A piezo stack ends in a hard steel dome of 8 mm radius and presses with up to 2.4 kN. Your part takes that push, centres the dome and lets it tilt slightly, so that the ceramic is not bent. It must not dent, as any wear shifts the zero of a nanometre stage.

It is bonded to the floor of a slot 18 mm wide, cut right through a cradle 18 mm thick, with walls that rise 127 mm from the floor; the slot's bottom corners have a 3.2 mm radius. Measured from that floor, the dome's tip stands at 5.5 mm. The square shoulder behind the dome, 16 mm wide, stands at 8 mm and must stay free. The surroundings are dry room air. We build 200 stages a year with one of these in each.

A 120° cone centres the dome on a ring 8 mm across. The ring carries 2,400 / cos 30° / 25 mm = 110 N/mm, so the seat is 440C, milled soft, hardened to 58 HRC, then ground on its base and in the cone.

The cone's mouth is 9.5 mm wide, which keeps the contact ring 0.75 mm inside the edge. A 3 mm relief hole in the middle gives the grinding tip somewhere to run out. The block is 7 mm high, so 1 mm stays free under the dome's shoulder for tilting.

At 17.8 mm wide it drops into the slot with 0.1 mm on each side. Chamfers of 3.2 mm on the two lower edges clear the slot's corner radii, so the base lies flat on the floor.

CAD program (CadQuery, mm):

```python
"""Seat."""

import cadquery as cq

CRADLE_T = 18
CRADLE_SLOT = 18
CRADLE_R = 3.2
SEAT_W, SEAT_B, SEAT_H, SEAT_CHAMFER = CRADLE_SLOT - 0.2, CRADLE_T, 7, CRADLE_R
CONE_D, CONE_ANGLE, CONE_RELIEF_D, CONE_RELIEF_L = 9.5, 120, 3, 4


def cone_seat(wp):
    """The dish in which a cap's dome centres itself."""
    return wp.cskHole(CONE_RELIEF_D, CONE_D, CONE_ANGLE, depth=CONE_RELIEF_L)


seat = (
    cq.Workplane("XY")
    .box(SEAT_W, SEAT_B, SEAT_H, centered=(True, True, False))
    .faces("<Z").edges("|Y").chamfer(SEAT_CHAMFER)  # clears the cradle's corners
)
seat = cone_seat(seat.faces(">Z").workplane(origin=(0, 0, SEAT_H)))

result = seat
```
